This gear starts the lathe's feed train. It sits on the spindle and drives a 60-tooth gear (module 1.5, 20°, 8 mm wide) at two thirds of spindle speed, on 75 mm centres.

Along the spindle, measure outwards from the spacer behind the gear. The mating teeth lie from 0 to 8 mm, and the belt pulley has to sit at 21 mm. The spindle is 40 mm in diameter here, with an 8 mm key standing 3 mm proud. A nut outside the pulley pushes pulley, gear and spacer against the rear bearing to set its preload, so that force passes through this part. The spacer is 54 mm outside.

With one thread train a second gear on the mating axle comes to 32 mm from the spindle's axis, from 10 mm outwards. Top speed is 2,500 rpm, and the drive gives 7.9 N m, with peaks of 12 N m. The gears are greased and run under a cover. 1,500 a year.

Two thirds of spindle speed at a 60-tooth gear means 40 teeth here, with a pitch diameter of 60 mm. The peak of 12 N m puts 12 N m / 0.030 m = 400 N on a tooth. Over 8 mm of width, with a form factor of 0.39, that is 400 / (8 × 1.5 × 0.39) = 85 N/mm², which C45 carries without hardening.

The pulley has to stand 13 mm beyond the teeth. I make that distance as a hub in one piece with the gear, so the preload passes through one part with two square faces instead of a gear and a loose ring.

The hub is 54 mm across, matching the spacer. That is 1.1 mm below the tooth roots on the radius, so the hob runs out over it freely. It also clears the second gear by 5 mm and leaves 3.7 mm of steel above the keyway.

The blank is turned and bored to 40 mm, the teeth are hobbed and chamfered at both ends, and the gear is blackened.

CAD program (FreeCAD, mm):

```python
"""Spindle gear. z = 0 is its face against the spacer behind it; outwards, towards the pulley, is -z."""

import FreeCAD as App
import Part
from FreeCAD import Vector
from math import acos, cos, pi, radians, sin, tan

BACKLASH = 0.1
EDGE = 0.4
KEY = {3: (3, 1.8, 1.4), 4: (4, 2.5, 1.8), 8: (7, 4, 3.3)}  # DIN 6885: height, depth in shaft, in hub
SPINDLE_SEAT = 40
GEAR_X = -163
GEAR_W = 8
PULLEY_X = -184
SPACER_D = 54
CHANGE_MODULE = 1.5


def turned(*profile):
    """Revolves a closed profile of (diameter, z) about z."""
    points = [Vector(d / 2, 0, z) for d, z in profile]
    face = Part.Face(Part.makePolygon(points + points[:1]))
    return face.revolve(Vector(0, 0, 0), Vector(0, 0, 1), 360)


def gear(module, teeth):
    """A 20 degree involute spur gear with a tooth on the x axis."""
    pressure, pitch = radians(20), module * teeth / 2
    base, root, tip = pitch * cos(pressure), pitch - module * 1.25, pitch + module
    thickness = module * pi / 2 - BACKLASH
    foot = max(base, root)
    step = 2 * pi / teeth

    def polar(r, angle):
        return Vector(r * cos(angle), r * sin(angle), 0)

    def flank(r, side, middle):
        roll = acos(min(base / r, 1))
        return polar(r, middle + side * (thickness / 2 / pitch + tan(pressure) - pressure - tan(roll) + roll))

    def arc(a, b, c):
        return Part.Arc(a, b, c).toShape()

    edges = []
    for i in range(teeth):
        middle = i * step
        low, high = [[flank(r, side, middle) for r in (root, foot, (foot + tip) / 2, tip)] for side in (-1, 1)]
        edges += [
            Part.LineSegment(low[0], low[1]).toShape(),
            arc(low[1], low[2], low[3]),
            arc(low[3], polar(tip, middle), high[3]),
            arc(high[3], high[2], high[1]),
            Part.LineSegment(high[1], high[0]).toShape(),
            arc(high[0], polar(root, middle + step / 2), flank(root, -1, (i + 1) % teeth * step)),
        ]
    return Part.Face(Part.Wire(edges))


def toothed(module, teeth, z0, z1):
    """A gear rim whose teeth are chamfered at both ends."""
    tip, c = module * (teeth + 2), 0.4 * module
    rim = gear(module, teeth).extrude(Vector(0, 0, z1 - z0)).translated(Vector(0, 0, z0))
    ring = turned((tip - 3 * c, z0 - c / 2), (tip + 2 * c, z0 - c / 2), (tip + 2 * c, z1 + c / 2), (tip - 3 * c, z1 + c / 2), (tip + c, z1 - 1.5 * c), (tip + c, z0 + 1.5 * c))
    # The ring's seam lies in a tooth space
    return rim.cut(ring.rotated(Vector(0, 0, 0), Vector(0, 0, 1), 180 / teeth))


def keyed_bore(d, width, z0, z1):
    """The space of a bore with chamfered ends and a keyway towards +x."""
    wide = d + 2 * EDGE
    bore = turned((0, z0), (wide, z0), (d, z0 + EDGE), (d, z1 - EDGE), (wide, z1), (0, z1))
    keyway = Part.makeBox(d / 2 + KEY[width][2], width, z1 - z0, Vector(0, -width / 2, z0))
    return bore, keyway


start = PULLEY_X - GEAR_X
rim = toothed(CHANGE_MODULE, 40, -GEAR_W, 0)
spacer = turned((0, start), (SPACER_D - 2 * EDGE, start), (SPACER_D, start + EDGE), (SPACER_D, -GEAR_W), (0, -GEAR_W))
body = rim.fuse(spacer).removeSplitter()

bore, keyway = keyed_bore(SPINDLE_SEAT, 8, start, 0)
result = body.cut(bore).cut(keyway)
Part.show(result)
```
